- Connects the outer pole of a row of AAA cells to a soldered wire, in a battery toy.
- Datum: the cell's axis, where it meets the tray's end wall.
- Slot in the ABS tray: 8.9 mm wide, 0.4 mm deep along the cell, floor 4 mm below the axis, open above; wall top 3.2 mm above the axis. Lips in front leave 6.6 mm open.
- A passage 2.4 mm wide leads from the slot's floor to the tray's back, 6.6 mm below the axis. The wire is soldered behind it.
- It faces either a cell's plus pole (3.7 mm across) or a coil spring of 2.9 mm inside diameter, soldered on. The same piece serves both.
- Current: 0.15 A running, 0.5 A stalled.
- It must stay put without glue when cells are changed.
- 120,000 a year.

A flat plate that pushes into the slot is enough, so I stamp it from 0.4 mm brass in a progressive die. Brass solders well and forms the pip without cracking. A 3 µm nickel plate keeps the contact face from tarnishing.

The plate is 8.4 mm wide and runs from the slot's floor to the top of the wall. A barb on each edge brings it to 9.2 mm, so it bites into the 8.9 mm slot and stays when a cell is pulled out.

One pressed pip does both jobs. It stands 0.6 mm high, so a plus pole touches it before the plate. Its base is 2.8 mm across, which centres the 2.9 mm spring for soldering.

A tag 2 mm wide passes through the floor and ends 9.2 mm below the axis, 2.6 mm behind the tray. A 0.8 mm hole in it takes the wire.

The part in build123d (millimetres):

```python
"""End contact."""

from build123d import *

DRAFT = 0.6  # degrees, the default in drawn(); this stamped plate has none
LEAD_IN = 0.4
CELL_PITCH = 10.6
CELL_Z = 18.2
BAY_WALL_TOP = 21.4
CONTACT_T, CONTACT_W, CONTACT_FOOT, CONTACT_R = 0.4, 8.4, 14.2, 0.8
CONTACT_BARB = 0.4
CONTACT_BARB_L = 1.6
PIP_D, PIP_HIGH = 1.6, 0.6
TAG_W, TAG_END, TAG_HOLE = 2, 9, 0.8
TAG_HOLE_Y = TAG_END - CELL_Z + TAG_W / 2


def outline(corners):
    """A polygon through corners (x, y), or (x, y, radius) where it is rounded."""
    points = [corner[:2] for corner in corners]
    area = sum(a[0] * b[1] - a[1] * b[0] for a, b in zip(points, points[1:] + points[:1]))
    with BuildSketch() as sketch:
        Polygon(*(points if area > 0 else points[::-1]), align=None)
        for x, y, radius in (corner for corner in corners if len(corner) > 2):
            fillet(sketch.vertices().sort_by_distance((x, y, 0))[0], radius)
    return sketch.sketch


def turned(corners, axis=Axis.Z):
    """A body of revolution through corners (radius, along the axis)."""
    with BuildPart() as body:
        with BuildSketch(Plane.XZ if axis == Axis.Z else Plane.XY):
            add(outline(corners))
        revolve(axis=axis)
    return body.part


def drawn(sketch, start, end, angle=DRAFT):
    """The sketch, drawn along Z from start to end, and narrowing by the draft angle."""
    with BuildPart() as body:
        with BuildSketch(Plane.XY.offset(start)):
            add(sketch)
        extrude(amount=end - start)
        if angle:
            draft(body.faces() - body.faces().filter_by(Plane.XY), Plane((0, 0, start), z_dir=(0, 0, end - start)), angle)
    return body.part


def contact_outline(cells):
    """A contact's blank with a barb on each edge, about the height of the cells' axes: X across, Y up, toward the slot's open side."""
    half, foot, top = ((cells - 1) * CELL_PITCH + CONTACT_W) / 2, CONTACT_FOOT - CELL_Z, BAY_WALL_TOP - CELL_Z
    tag = [(-TAG_W / 2, foot, LEAD_IN / 2), (-TAG_W / 2, TAG_END - CELL_Z, LEAD_IN),
           (TAG_W / 2, TAG_END - CELL_Z, LEAD_IN), (TAG_W / 2, foot, LEAD_IN / 2)]
    barb = foot + 2 * CONTACT_R
    side = [(half, foot, CONTACT_R), (half, barb), (half + CONTACT_BARB, barb + CONTACT_BARB_L),
            (half, barb + CONTACT_BARB_L + CONTACT_BARB / 2), (half, top, CONTACT_R)]
    return side + [(-x, *rest) for x, *rest in side[::-1]] + (tag if cells == 1 else [])


cells = 1

def pip(z):
    return turned([(0, z), (PIP_D / 2 + PIP_HIGH, z), (PIP_D / 2, z + PIP_HIGH), (0, z + PIP_HIGH)])
with BuildPart() as plate:
    add(drawn(outline(contact_outline(cells)), 0, CONTACT_T, 0))
    with GridLocations(CELL_PITCH, 0, cells, 1):
        add(pip(CONTACT_T))
        add(pip(0), mode=Mode.SUBTRACT)
    if cells == 1:
        with Locations((0, TAG_HOLE_Y)):
            Hole(TAG_HOLE / 2)

result = plate.part
```
